This housing joins a robot's forearm to its bending wrist. From the wrist centre, x runs along the bending axis and y toward the tool.

- Rear: a reducer output 170 mm across seats 4 mm deep at y = −206, with nine M10 screws on a 136 mm circle.
- An 80 mm bearing goes in from the rear, against a shoulder at y = −104. A bevel pinion 71 mm across goes in the same way.
- Right: a reducer seats at x = 72, with a 160 mm spigot 28 mm long and twelve M8 screws on a 188 mm circle. Its bevel wheel, 102 mm across, turns at x = 33.
- Left: two 52 mm bearings lie between x = −87 and −45, held by a circlip. Outside them sits a bearing of 65 mm bore, 13 mm wide.
- The swinging head passes 110 mm from the bending axis right of x = 45, 95 mm from there to x = −6, and 60 mm from there to the outer bearing.
- 165 kg hangs up to 515 mm ahead of the centre.
- Grease-filled; 60 a year.

Two crossing round bodies, a neck along y and a drum along x, enclose everything. Both axes lie in one plane, so the sand mould parts there. Ductile iron suits the load, and 60 a year suit a pattern with a core.

The neck is the weak place. It is 96 mm outside and 80 mm inside, because the bearing enters from the rear. The load bends it with 165 × 9.81 × 0.70 = 1,130 N m, which gives 1,130,000 / 45,000 = 25 MPa and leaves room for jolts. Past the bearing's shoulder the bore is 74 mm, so that the 71 mm pinion still passes.

The drum widens from the left journal to a 206 mm flange for the reducer, 7 mm inside the head's path. Its chamber is about 110 mm across at the bevel wheel.

Seats are milled and bored from three sides after casting. Two tapped ports serve for filling and venting grease.

The model, in build123d:

```python
"""Wrist housing."""

import math
from collections import namedtuple
from functools import cache
from build123d import *

Bolts = namedtuple("Bolts", "size length grip spots head", defaults=["ISO4762"])
Drilled = namedtuple("Drilled", "at out d depth tap thread flat", defaults=[0, 0, False])
Seat = namedtuple("Seat", "face d height inner fit", defaults=[0, False])
Flat = namedtuple("Flat", "face width length height")
Reducer = namedtuple("Reducer", "d flange spigot_d spigot carrier_d length input_d bore ratio case output shoulder", defaults=[5])
Gear = namedtuple("Gear", "module teeth bore hub_d start end length key recess thin helix", defaults=[None, 0, 0.08, 0])  # thin: what the teeth lack, times the module
Key = namedtuple("Key", "width height depth")
Bearing = namedtuple("Bearing", "bore d width")
Circlip = namedtuple("Circlip", "t lug width hole groove gap sprung", defaults=[0])  # lug: its height across the ring; width: opposite the gap; gap: between the lugs, fitted; sprung: into the groove's floor


def ring(circle, count, phase=0.5):
    """Spots evenly spaced on a bolt circle."""
    return [polar(circle / 2, 360 * (k + phase) / count) for k in range(count)]


def polar(r, angle):
    return r * math.cos(math.radians(angle)), r * math.sin(math.radians(angle))


def rect(u0, u1, v0, v1, r=0):
    return [(u0, v0, r), (u1, v0, r), (u1, v1, r), (u0, v1, r)]


PITCH = {3: 0.5, 4: 0.7, 5: 0.8, 6: 1, 8: 1.25, 10: 1.5, 12: 1.75, 16: 2, 20: 2.5, 24: 3}
TAP_DRILL = {3: 2.5, 4: 3.3, 5: 4.2, 6: 5, 8: 6.8, 10: 8.5, 12: 10.2, 16: 14, 20: 17.5, 24: 21}
KEY6 = Key(6, 6, 3.5)
B6208 = Bearing(40, 80, 18)
B6304 = Bearing(20, 52, 15)
B6913 = Bearing(65, 90, 13)
CLIP52 = Circlip(2, 6.7, 4.7, 2.5, 55, 7.6)
CLIP_PLAY = 0.15
PLUG = Bolts(6, 6, -0.5, [(0, 0)], "ISO4026")  # comes out while a gear room is greased
STOCK = 4  # left on castings where they are machined
PILOT = 4  # depth of the recess that centres a reducer's output
LEAD_IN = 1
SNUG = 0.011  # interference of a bearing in its housing, of a small shaft, and of the k6 shaft of a motor or gearbox
SLIP = 0.01  # play of a bearing ring that slides in its bore
CUTTER_R = 10.5  # corners of milled flats
FOREARM = 1280
J4_REDUCER = Reducer(250, 45, 190, 8, 170, 64, 80, 48, 61, Bolts(10, 65, 45, ring(228, 12)), Bolts(10, 70, 55, ring(136, 9)))  # its output screws pass through the carrier from behind
END_CAP_D = 22
WRIST_REDUCER = Reducer(208, 23, 160, 28, 150, 52, 24, END_CAP_D, 51, Bolts(8, 35, 23, ring(188, 12)), Bolts(10, 25, 10, ring(120, 12)), -15)
J4_Y = 1010
WRIST_BACK = J4_Y + J4_REDUCER.length - FOREARM
J5_X = 72
NECK_BEARING_Y, NECK_FLANGE = -104, 20
WRIST_NECK = [(0, WRIST_BACK - PILOT - STOCK), (186, WRIST_BACK - PILOT - STOCK), (186, WRIST_BACK + NECK_FLANGE - 1, 3), (96, WRIST_BACK + NECK_FLANGE, 12), (96, -15), (0, -15)]
WRIST_DRUM = [(0, -98), (74, -98), (76, -58, 20), (110, -30, 20), (110, 10, 8), (176, 32, 8), (177, 50, 3), (206, 51, 3), (206, J5_X + STOCK), (0, J5_X + STOCK)]
WRIST_CHAMBER = [(0, -98), (45, -98), (45, -39), (66, -39, 3), (88, -22, 10), (88, 14, 6), (110, 24, 6), (112, 47), (152, 47), (152, J5_X + STOCK), (0, J5_X + STOCK)]
NECK_BORE = 74
CROSS_GEAR, CROSS_PINION = (Gear(2, count, B6304.bore, 34, 9, 23, 23, KEY6) for count in (51, 43))
CROSS_DROP = CROSS_GEAR.module * (CROSS_GEAR.teeth + CROSS_PINION.teeth) / 2
CROSS_IN, CROSS_OUT, CLIP_DEPTH = 45, 94, 7  # the two ends of a cross shaft's bearing bore; a circlip in it takes the bevel gear's thrust


def facing(way, x=0, y=0, z=0):
    """The plane through a point that looks that way; upright planes have v upward."""
    normal, across = {"+X": ((1, 0, 0), (0, 1, 0)), "-X": ((-1, 0, 0), (0, -1, 0)), "+Y": ((0, 1, 0), (-1, 0, 0)),
                      "-Y": ((0, -1, 0), (1, 0, 0)), "+Z": ((0, 0, 1), (1, 0, 0)), "-Z": ((0, 0, -1), (1, 0, 0))}[way]
    return Plane((x, y, z), across, normal)


TOP = facing("+Z")
SIDE = facing("+X")
AHEAD = facing("+Y")
CUT = Mode.SUBTRACT


def outline(corners):
    """The closed wire through corners that are sharp, rounded or chamfered."""
    points, runs = [Vector(c[0], c[1]) for c in corners], []
    for k, (point, corner) in enumerate(zip(points, corners)):
        r = corner[2] if len(corner) > 2 else 0
        back, on = ((points[n % len(points)] - point).normalized() for n in (k - 1, k + 1))
        half = math.radians(back.get_angle(on)) / 2
        reach = r / math.tan(half) if r > 0 else -r
        crown = [point + (back + on).normalized() * (r / math.sin(half) - r)] if r > 0 else []
        runs.append([point + back * reach, *crown, point + on * reach])
    edges = []
    for run, following in zip(runs, runs[1:] + runs[:1]):
        for stretch in (run, [run[-1], following[0]]):
            if (stretch[0] - stretch[-1]).length > 1e-6:
                edges.append(Edge.make_three_point_arc(*stretch) if len(stretch) == 3 else Edge.make_line(*stretch))
    return Wire(edges)


def prism(corners, start, end, plane=TOP, mode=Mode.ADD):
    extrude(plane.offset(start) * Face(outline(corners)), end - start, plane.z_dir, mode=mode)


def rod(d, start, end, plane=TOP, mode=Mode.ADD, spots=((0, 0),)):
    discs = [plane.offset(start) * (Pos(*spot) * Face(Wire.make_circle(d / 2))) for spot in spots]
    extrude(discs, end - start, plane.z_dir, mode=mode)


def half_section(profile):
    return outline([(d / 2, *rest) for d, *rest in profile])


def turned(profile, plane=TOP, mode=Mode.ADD):
    revolve(plane * (Plane.XZ * Face(half_section(profile))), Axis(plane.origin, plane.z_dir), mode=mode)


def taps(face, spots, size, thread, through=False):
    depth = thread + 1 if through else thread + math.ceil(3 * PITCH[size])
    return [Drilled(face.from_local_coords(spot), face.z_dir, TAP_DRILL[size], depth, size, thread) for spot in spots]


def tapped(bolts, face, through=0):
    """The holes under face that a set of screws goes into."""
    return taps(face, bolts.spots, bolts.size, through or math.ceil(bolts.length - bolts.grip + 1.5 * PITCH[bolts.size]), bool(through))


def ports(seats, depth):
    """Passages for grease or oil, tapped at the mouth for a nipple, plug or fitting."""
    return [Drilled(seat.origin, seat.z_dir, TAP_DRILL[PLUG.size], depth, PLUG.size, PLUG.length + 2) for seat in seats]


@cache
def drill_shape(d, depth, tap, thread, flat):
    point = 0 if flat else d / 2 / math.tan(math.radians(59))
    mouth = [(tap, 0), (tap, -thread), (d, -thread)] if tap else [(d, 0)]
    return Solid.revolve(Plane.XZ * Face(half_section([(0, 0), *mouth, (d, -depth), (0, -depth - point)])), 360, Axis.Z)


def drill(list_of_holes):
    if list_of_holes:
        add([Plane(hole.at, z_dir=hole.out) * drill_shape(*hole[2:]) for hole in list_of_holes], mode=CUT, clean=False)


def machine(cuts):
    """Mills all away that stands over each seat or flat; a seat that fits gets its lead-in."""
    for cut in cuts:
        if isinstance(cut, Flat):
            prism(rect(-cut.width / 2, cut.width / 2, -cut.length / 2, cut.length / 2, CUTTER_R), 0, cut.height, cut.face, CUT)
            continue
        outer, inner = [(cut.d, cut.height)], [(cut.inner, cut.height)]
        if cut.fit and cut.inner:
            inner = [(cut.inner - 2 * LEAD_IN, cut.height), (cut.inner, cut.height - LEAD_IN)]
        elif cut.fit:
            outer = [(cut.d, cut.height - LEAD_IN), (cut.d + 2 * LEAD_IN, cut.height)]
        turned([(cut.inner, 0), (cut.d, 0), *outer, *inner], cut.face, CUT)


def spun(plane, angle):
    return Plane(plane.location * Rot(0, 0, angle))


def behind(plane):
    return Plane(plane.origin, -plane.x_dir, -plane.z_dir)


def case_seats(reducer, face, rim):
    """Face and centring bore for a reducer's case."""
    return [Seat(face, rim, STOCK + 1), Seat(face.offset(-reducer.spigot - 1), reducer.spigot_d, reducer.spigot + 1, fit=True)]


def output_seats(reducer, face, rim, height=STOCK + 1):
    """Face and centring recess for a reducer's output; face looks at the reducer."""
    return [Seat(face.offset(PILOT), rim, height), Seat(face, reducer.carrier_d, PILOT, fit=True)]


J4_OUTPUT = facing("+Y", y=WRIST_BACK)
J5_CASE = facing("+X", J5_X)
CROSS_SEATS = [facing("-X", -CROSS_OUT, 0, -drop) for drop in (0, CROSS_DROP)]
CROSS_BORES = [Seat(seat.offset(CROSS_IN - CROSS_OUT), B6304.d + SLIP, CROSS_OUT - CROSS_IN, fit=True) for seat in CROSS_SEATS]
CLIP_GROOVES = [Seat(seat.offset(-CLIP_DEPTH), CLIP52.groove, CLIP52.t + CLIP_PLAY) for seat in CROSS_SEATS]  # DIN 472
WRIST_PORTS = [facing("-X", -WRIST_NECK[-2][0] / 2, -88), facing("+Y", -8, WRIST_DRUM[3][0] / 2)]
WRIST_CUTS = [*case_seats(WRIST_REDUCER, J5_CASE, WRIST_REDUCER.d + 10), Seat(CROSS_SEATS[0], 88, STOCK + 1),
              Seat(CROSS_SEATS[0].offset(-B6913.width), 120, B6913.width, B6913.bore + SNUG, True), CROSS_BORES[0],
              *output_seats(J4_REDUCER, behind(J4_OUTPUT), 196), Seat(facing("-Y", y=NECK_BEARING_Y), B6208.d + SLIP, NECK_BEARING_Y - WRIST_BACK, fit=True)]
WRIST_HOLES = tapped(J4_REDUCER.output, spun(behind(J4_OUTPUT), 180), NECK_FLANGE) + tapped(WRIST_REDUCER.case, J5_CASE) + ports(WRIST_PORTS, 14)


def wrist_body():
    with BuildPart() as housing:
        turned(WRIST_DRUM, SIDE)
        turned(WRIST_NECK, AHEAD)
    return housing.part


def wrist_rooms():
    with BuildPart() as rooms:
        turned(WRIST_CHAMBER, SIDE)
        rod(NECK_BORE, WRIST_NECK[0][1], 0, AHEAD)
    return rooms.part


blank = wrist_body() - wrist_rooms()
cuts = [*WRIST_CUTS, CLIP_GROOVES[0]]
list_of_holes = WRIST_HOLES

with BuildPart() as piece:
    add(blank)
    machine(cuts)
    drill(list_of_holes)

result = piece.part
```
